- Job: ties the deck of a mobile robot's base to its base plate, and takes the screws of a side panel.
- Datum: the base plate's top face, and the point there 5.3 mm inside the panel's skin. The panel leans inward by 2° as it rises.
- Base plate: 6 mm thick, hole of 6.6 at 32 mm inward for an M6 x 16 screw; a 3 mm pin stands 4 mm up at 8 mm inward.
- Deck: 4 mm thick, underside at 127 mm. Hole of 6.6 at 36.4 mm inward for an M6 x 16 screw; hole of 5.3 at 25.4 mm inward for a 5 x 12 dowel, used on every second post.
- Panel: two M4 x 16 screws, square to the skin, 12 and 120 mm up. Panel, strap and play take 5.3 mm of their length.
- Load: 270 N along the post, either way.
- Needed: 1,200 a year, indoors.

The post has to hold two plates 127 mm apart and offer the panel a face that leans with it. Flat bar of 6061-T6, 40 x 15 mm, does this without tooling: both ends are sawn 2° off square, so they are parallel to each other and the outer face leans by itself.

One M6 thread in each end, 14 mm deep, takes the plates' screws. At 270 N it sees about 13 MPa on the screw's stress area, so the screws' room decides the section and not the load. The 15 mm width leaves 4.5 mm of metal on either side of an M6.

The panel's screws reach 10.7 mm into the bar, so the M4 threads are 13 deep. A single screw would let the post turn. A 3.2 mm hole, 7 deep, drops over the plate's pin and stops that. The upper dowel's hole is in every post, so that one piece serves all four places. Holes and threads are drilled in a jig. The upper dowel's hole is then reamed to 5 H7, 9 deep, as the dowel is pressed into it.

The model, in CadQuery:

```python
"""Post. A leaning bar between base plate and deck, which takes a side panel's screws. Its foot stands on a dowel, and two of the four carry the deck's."""

import math
import cadquery as cq

WALL = 3
BASE_TAPER = 2  # the lean of the walls
BAND_Z = 227
PANEL_SCREW_Z, PANEL_SCREW_PITCH = 162, 108
SHEET = 2
PLATE_Z, PLATE_T, DECK_T = 90, 6, 4
PLATE_TOP, DECK_Z = PLATE_Z + PLATE_T, BAND_Z - DECK_T
FRAME_H = DECK_Z - PLATE_TOP
POST_W, POST_D, POST_HOLE, STRAP_GAP = 15, 40, 32, 0.3
DOWEL_D = 5
DOWEL_AT = 21
DOWEL_HOLE = 9
PEG_HOLE = (3.2, 7)
POST_PEG = 8
PITCH = {3: 0.5, 4: 0.7, 5: 0.8, 6: 1, 8: 1.25, 10: 1.5}
DOWN = (0, 0, -1)
SIDES = (1, -1)


def tan(degrees):
    return math.tan(math.radians(degrees))


def facing(at, way, across=(1, 0, 0)):
    """A place whose z points along way."""
    return cq.Plane(origin=at, xDir=across, normal=way).location


def turned(profile):
    """A round piece about z from its (radius, z) corners."""
    return cq.Workplane("XZ").polyline(profile).close().revolve(360, (0, 0, 0), (0, 1, 0)).val()


def tapped(d, depth):
    """A blind thread below z = 0, with its run-out and the drill's point."""
    core, floor = (d - PITCH[d]) / 2, depth + 3 * PITCH[d]
    return turned([(0, 1), (d / 2, 1), (d / 2, -depth), (core, -depth), (core, -floor), (0, -floor - core / tan(59))])


def drilled(d, depth):
    """A blind hole below z = 0, with the drill's point."""
    return turned([(0, 1), (d / 2, 1), (d / 2, -depth), (0, -depth - d / 2 / tan(59))])


lean, r, core, floor = FRAME_H * tan(BASE_TAPER), DOWEL_D / 2, DOWEL_D / 2 - 0.1, DOWEL_HOLE + 0.5

POST_INSET = WALL + STRAP_GAP + SHEET
PANEL_RISE = PANEL_SCREW_Z - PLATE_TOP  # the panel screws' middle above the post's foot
PANEL_SEAT = facing(
    (POST_INSET - PANEL_RISE * tan(BASE_TAPER), 0, PANEL_RISE),
    (math.cos(math.radians(BASE_TAPER)), 0, math.sin(math.radians(BASE_TAPER))),
    across=(0, 1, 0),
)
DOWEL_SEAT = cq.Location((-DOWEL_AT - lean, 0, FRAME_H))
POST_PEG_SEAT = facing((-POST_PEG, 0, 0), DOWN)
POST_THREADS = [  # size, depth and places
    (6, 14, [facing((-POST_HOLE, 0, 0), DOWN), cq.Location((-POST_HOLE - lean, 0, FRAME_H))]),
    (4, 13, [PANEL_SEAT * cq.Location((0, s * PANEL_SCREW_PITCH / 2, -POST_INSET)) for s in SIDES]),
]

post = (
    cq.Workplane("XZ")
    .polyline([(0, 0), (-lean, FRAME_H), (-lean - POST_D, FRAME_H), (-POST_D, 0)])
    .close()
    .extrude(POST_W / 2, both=True)
)
for d, depth, places in POST_THREADS:
    for place in places:
        post = post.cut(tapped(d, depth).moved(place))

dowel_hole = turned([(0, 0), (r, 0), (r, -DOWEL_HOLE), (core, -DOWEL_HOLE), (core, -floor), (0, -floor - core / tan(59))])
post = post.cut(dowel_hole.moved(DOWEL_SEAT))
post = post.cut(drilled(*PEG_HOLE).moved(POST_PEG_SEAT))

result = post
```
